A small brushed motor drives a servo's first gear wheel through this pinion. The motor's 1.5 mm shaft ends 4 mm above its mounting face, and a nose stands 1.2 mm high around it. The wheel has 51 teeth of module 0.3 with a shift of -0.4; it lies 9 mm away, from 2.95 to 3.95 mm above the same face. A fixed arch, 5 mm across, surrounds the shaft on the other sides. Torque reaches 9.1 mN m at stall and speed 18,000 rpm. The pinion must stay on the plain shaft without a screw, and 50,000 are fitted each year.

With 51 teeth at 9 mm centres, the pinion has nine. Its shift of 0.4 thickens the roots and cancels the wheel's -0.4. The tips are then 3.54 mm across, well inside the 5 mm arch.

The load is light: 9.1 / 1.35 = 6.7 N on a 1 mm face. Brass carries it, so nothing needs hardening. The blank is turned and reamed, and the teeth are hobbed along its whole length.

A 1.48 mm bore gives 0.02 mm of press fit on the shaft. About 0.36 mm of metal remains under the tooth roots. The length is 2 mm, twice the wheel's face, to give the press fit more shaft to hold, and it still ends well above the motor's nose. One end of the bore has a 0.1 mm chamfer to start it on the shaft.

The part in CadQuery (millimetres):

```python
"""Motor pinion; z = 0 is its end toward the motor, 2 mm above the motor's mounting face."""

import math
import cadquery as cq


class Gear:
    def __init__(self, module, teeth, shift, thinning):
        self.module, self.teeth, self.shift, self.thinning = module, teeth, shift, thinning


PRESSURE_ANGLE = 20
MOTOR_PINION = Gear(0.3, 9, 0.4, 0)
MOTOR_PINION_LENGTH, MOTOR_PINION_BORE = 2, 1.48
GEAR_BREAK = 0.1


def polar(r, degrees):
    return (r * math.cos(math.radians(degrees)), r * math.sin(math.radians(degrees)))


def tip_r(gear):
    return gear.module * (gear.teeth / 2 + 1 + gear.shift)


def root_r(gear):
    return gear.module * (gear.teeth / 2 - 1.25 + gear.shift)


def base_r(gear):
    return gear.module * gear.teeth / 2 * math.cos(math.radians(PRESSURE_ANGLE))


def half_tooth(gear, r):
    """Half the angle that an involute tooth takes up at radius r."""
    alpha, roll = math.radians(PRESSURE_ANGLE), math.acos(min(1, base_r(gear) / r))
    thickness = gear.module * (math.pi / 2 + 2 * gear.shift * math.tan(alpha)) - gear.thinning
    return math.degrees(thickness / (gear.module * gear.teeth) + math.tan(alpha) - alpha - math.tan(roll) + roll)


def gear_outline(gear):
    """A spur gear with one tooth on +x."""
    start, tip, root = base_r(gear), tip_r(gear), root_r(gear)
    radii = (start, 0.6 * start + 0.4 * tip, tip)
    pitch, half = 360 / gear.teeth, half_tooth(gear, start)
    outline = cq.Workplane("XY").moveTo(*polar(root, -half))
    for i in range(gear.teeth):
        middle = i * pitch
        left, right = ([polar(r, middle + side * half_tooth(gear, r)) for r in radii] for side in (1, -1))
        outline = (
            outline.lineTo(*right[0])
            .threePointArc(right[1], right[2])
            .threePointArc(polar(tip, middle), left[2])
            .threePointArc(left[1], left[0])
            .lineTo(*polar(root, middle + half))
            .threePointArc(polar(root, middle + pitch / 2), polar(root, middle + pitch - half))
        )
    return outline.close()


pinion = (
    gear_outline(MOTOR_PINION)
    .extrude(MOTOR_PINION_LENGTH)
    .faces(">Z")
    .workplane(origin=(0, 0, 0))
    .hole(MOTOR_PINION_BORE)
    .faces("<Z")
    .edges(cq.selectors.NearestToPointSelector((0, 0, 0)))
    .chamfer(GEAR_BREAK)
)

result = pinion
```
